The working head of a soldering robot tilts by hand from 0 to 30° on a fixed arc, and this part carries the head on that arc. The datum is the arc's centre, with z up along the iron and y across. The arc has a groove 8 mm wide and 2 mm deep at 70 mm radius, which runs out at the arc's end, 46° off upright toward +y. A 5.2 mm slot for two M5 clamp screws runs in it from 1° to 40° off upright, toward +y. On the carrier's other face sit a rail carriage with M3 threads on 15 × 10 mm about (30, 10), and a housing with M3 threads at (10, −6), (10, 42) and (43, −19). The iron's tip is at z = −122 mm. What it carries weighs about 0.37 kg and sees up to 170 m/s² sideways. Yearly need: 400.

Sideways, 0.37 kg at 170 m/s² is 63 N, and it acts far below the arc, so the head wants to rock. The slot's ends put the two screws at 1° and 10°, only 11 mm apart. With 0.2 mm of play in the slot, they alone could let the tip wander by 3.5 mm if they slipped.

I therefore give the carrier a curved tongue, 7.94 mm wide and 1.8 mm high, from −1° to 25°. Its 0.06 mm of play over 31 mm lets the tip move less than 0.4 mm, up to 21° of tilt. Beyond that the tongue runs out past the arc's end: at 30° only 21 mm of it are still guided, and the tip can move nearly 0.6 mm.

The rest is a 9 mm plate, milled from 6061 flat bar with the tongue and all holes in the first set-up, so the carriage's holes and the tongue stay true to each other. The plate follows the arc above and narrows to a foot below that reaches the lowest housing screw. Through plate and tongue, the M5 threads are 10.8 mm long. The M3 heads are sunk in the face on the tongue's side.

The model, in FreeCAD:

```python
"""Head carrier."""

import math

import FreeCAD as App
import Part
from FreeCAD import Vector

PLUS_X = Vector(1, 0, 0)
MINUS_X = Vector(-1, 0, 0)
PITCH = {3: 0.5, 4: 0.7, 5: 0.8, 6: 1, 8: 1.25, 12: 1, 16: 1.5, 25: 1.5}
CLEAR = {3: 3.4, 4: 4.5, 5: 5.5, 6: 6.6, 8: 9}
COUNTERBORE = {3: (6.2, 3.5), 4: (7.5, 4.5), 5: (9.5, 5.3)}


class Holes:
    def __init__(self, kind, points, way, d, depth, through=False):
        self.kind = kind
        self.points = points
        self.way = way
        self.d = d
        self.depth = depth
        self.through = through


def polar(radius, degrees, centre=(0, 0)):
    return centre[0] + radius * math.cos(math.radians(degrees)), centre[1] + radius * math.sin(math.radians(degrees))


def grid(centre, pitch):
    return [(centre[0] + i * pitch[0] / 2, centre[1] + j * pitch[1] / 2) for i in (-1, 1) for j in (-1, 1)]


def tapped(points, way, size, depth, through=False):
    return [Holes("tap", points, way, size, depth, through)]


def counterbored(points, way, size, depth):
    return [Holes("seat", points, way, *COUNTERBORE[size]), Holes("drill", points, way, CLEAR[size], depth, True)]


ARC_R = 70
ARC_W = 28
ARC_X = (30, 39)
TILT_SCREWS = (1, 10)
TONGUE = (7.94, 1.8)
TONGUE_ANGLES = (-1, 25)
CARRIER_X, CARRIER_FRONT, CARRIER_REAR, CARRIER_TAIL = (ARC_X[1], 48), 49, 6, -5
CARRIER_FOOT = [(CARRIER_FRONT, -32), (35, -28), (CARRIER_REAR, -12)]
BOX_SCREWS = [(10, -6), (10, 42), (43, -19)]
IRON_Y = 30
CARRIAGE_Z = 10
CARRIAGE_PITCH = (15, 10)
CARRIER_HOLES = [
    *tapped([(CARRIER_X[0] - TONGUE[1], *polar(ARC_R, 90 - a)) for a in TILT_SCREWS], PLUS_X, 5, CARRIER_X[1] - CARRIER_X[0] + TONGUE[1], True),
    *counterbored([(CARRIER_X[0], *p) for p in grid((IRON_Y, CARRIAGE_Z), CARRIAGE_PITCH) + BOX_SCREWS], PLUS_X, 3, CARRIER_X[1] - CARRIER_X[0]),
]


def sink(part, points, way, d, depth):
    for p in points:
        part = part.cut(Part.makeCylinder(d / 2, depth, Vector(*p), way))
    return part


def core_depth(holes):
    """How deep the tapping drill goes under a blind thread."""
    return holes.depth + 2 * PITCH[holes.d]


def drill(part, table):
    for holes in table:
        part = sink(part, holes.points, holes.way, holes.d, holes.depth)
        if holes.kind == "tap" and not holes.through:
            part = sink(part, holes.points, holes.way, holes.d - PITCH[holes.d], core_depth(holes))
    return part


def line(x, *points):
    return Part.makePolygon([Vector(x, *p) for p in points]).Edges


def arc(x, start, middle, end):
    return Part.Arc(Vector(x, *start), Vector(x, *middle), Vector(x, *end)).toShape()


def arc_band(x, width, angles):
    """A band with round ends along the middle of the tilt arc."""
    low, high = 90 - angles[1], 90 - angles[0]
    middle = (low + high) / 2
    r_in, r_out = ARC_R - width / 2, ARC_R + width / 2
    return Part.Face(Part.Wire([
        arc(x, polar(r_out, low), polar(r_out, middle), polar(r_out, high)),
        arc(x, polar(r_out, high), polar(width / 2, high + 90, polar(ARC_R, high)), polar(r_in, high)),
        arc(x, polar(r_in, high), polar(r_in, middle), polar(r_in, low)),
        arc(x, polar(r_in, low), polar(width / 2, low - 90, polar(ARC_R, low)), polar(r_out, low)),
    ]))


inner, outer = ARC_R - ARC_W / 2, ARC_R + ARC_W / 2
nose = (CARRIER_FRONT, math.sqrt(outer**2 - CARRIER_FRONT**2))
# The throat is rounded: centre of the fillet, and its direction from the tilt axis
throat_r = 5
throat = (CARRIER_REAR - throat_r, math.sqrt((inner - throat_r)**2 - (CARRIER_REAR - throat_r)**2))
throat_angle = math.degrees(math.atan2(throat[1], throat[0]))
tail_angle = 90 - CARRIER_TAIL

x = CARRIER_X[0]
side = Part.Face(Part.Wire([
    *line(x, nose, *CARRIER_FOOT, polar(throat_r, 0, throat)),
    arc(x, polar(throat_r, 0, throat), polar(throat_r, throat_angle / 2, throat), polar(inner, throat_angle)),
    arc(x, polar(inner, throat_angle), polar(inner, (throat_angle + tail_angle) / 2), polar(inner, tail_angle)),
    *line(x, polar(inner, tail_angle), polar(outer, tail_angle)),
    arc(x, polar(outer, tail_angle), polar(outer, 90), nose),
]))
carrier = side.extrude(PLUS_X * (CARRIER_X[1] - CARRIER_X[0]))
tongue = arc_band(CARRIER_X[0], TONGUE[0], TONGUE_ANGLES).extrude(MINUS_X * TONGUE[1])
carrier = carrier.fuse(tongue).removeSplitter()
carrier = drill(carrier, CARRIER_HOLES)

result = carrier
Part.show(result)
```
